An entrance door is locked near its top and its foot by round bolts, and each bolt needs a visible plate in the jamb to hold it; 80 are needed a year. The bolt is 10 mm in diameter, with its last 8 mm tapering to 4 mm, and reaches 16 mm past the jamb's face. It must draw in a leaf bowed 2 mm towards the room, then hold it against the seal without rattling, and take a 2 kN shove the same way. The plate lies flush in a recess 3 mm deep and 34 mm wide, on a steel anchor 100 mm high. Measured from the bolt's axis, the anchor has M4 threads 22 mm above and below, and wall screws with 12 mm heads at 38 mm, which should be hidden. The anchor's own window for the bolt is 22 mm high and ends 7.2 mm from that axis towards the room, where a strip 9.8 × 4 mm is left. Fitters must be able to shift the plate 2 mm towards the room or away from it. It meets damp air and oak.

Stainless 304 sheet, 3 mm thick, fills the recess and resists damp oak. Laser cutting makes the outline, window and slots in one go, and countersinking and tumbling finish it.

The plate is 30 mm wide, which leaves the 2 mm of travel each way, and 100 mm high, so it covers the wall screws' heads.

The window is 12 mm wide but set 0.8 mm away from the room. The bolt then has only 0.2 mm on the side that it bears on, and 1.8 mm on the other. The 4 mm tip still enters with the leaf 3 mm out, and the taper pulls it home. A height of 22 mm forgives a leaf that hangs a little high or low.

Towards the room a strip 9.8 × 3 mm spans the window. With 2 kN at its middle and fixed ends it sees 2,000 × 22 / 8 / 48 = 115 MPa.

The slots run the way of the shove, though, so only friction under the plate and the screws' heads keeps it in place. With about 2 kN in each screw and a coefficient of 0.15 that is 2 × 2,000 × 0.15 × (1 + √2) = 1,450 N, so a 2 kN shove can slide the plate. From the middle setting the bolt then moves 2.2 mm and meets the anchor's window, whose strip sees 2,000 × 22 / 8 / 64 = 86 MPa. The door stays locked, but the plate must be set again.

The two slots give the M4 screws 4 mm of travel across, and are countersunk so that the heads lie flush.

The model, in CadQuery:

```python
"""Bolt keep."""

import cadquery as cq

FIT = 0.2
BOLT_T = 10
KEEP_W = 30
KEEP_T = 3
KEEP_R = 6
KEEP_SET = 2
BOLT_KEEP = (100, 44, 76)
WINDOW_W = BOLT_T + 2  # a window is (offset toward the room, height on the keep, width, length, corner radius)
HOLDING = (BOLT_T - WINDOW_W) / 2 + FIT  # the bolt bears on its window's room side
BOLT_WINDOWS = [(HOLDING, 0, WINDOW_W, BOLT_T + 12, BOLT_T / 2)]
KEEP_SCREW = (4, 8)
HEAD_RATIO = 2.24


def clear_d(screw):
    return screw[0] + 0.5


def rounded(width, length, radius, thick):
    return cq.Workplane("XY").rect(width, length).extrude(thick).edges("|Z").fillet(radius)


def pierced(width, length, thick, windows):
    part = rounded(width, length, KEEP_R, thick)
    for x, y, *size in windows:
        part = part.cut(rounded(*size, thick).translate((x, y, 0)))
    return part


sizes = BOLT_KEEP
windows = BOLT_WINDOWS

length, pitch, _ = sizes
slots = (
    cq.Workplane("XY")
    .rarray(1, pitch, 1, 2)
    .slot2D(2 * KEEP_SET + clear_d(KEEP_SCREW), clear_d(KEEP_SCREW))
    .extrude(KEEP_T)
)

result = (
    pierced(KEEP_W, length, KEEP_T, windows)
    .cut(slots)
    .faces("<Z")
    .edges()
    .filter(lambda e: abs(abs(e.Center().y) - pitch / 2) < clear_d(KEEP_SCREW))
    .chamfer((HEAD_RATIO * KEEP_SCREW[0] - clear_d(KEEP_SCREW)) / 2)
)
```
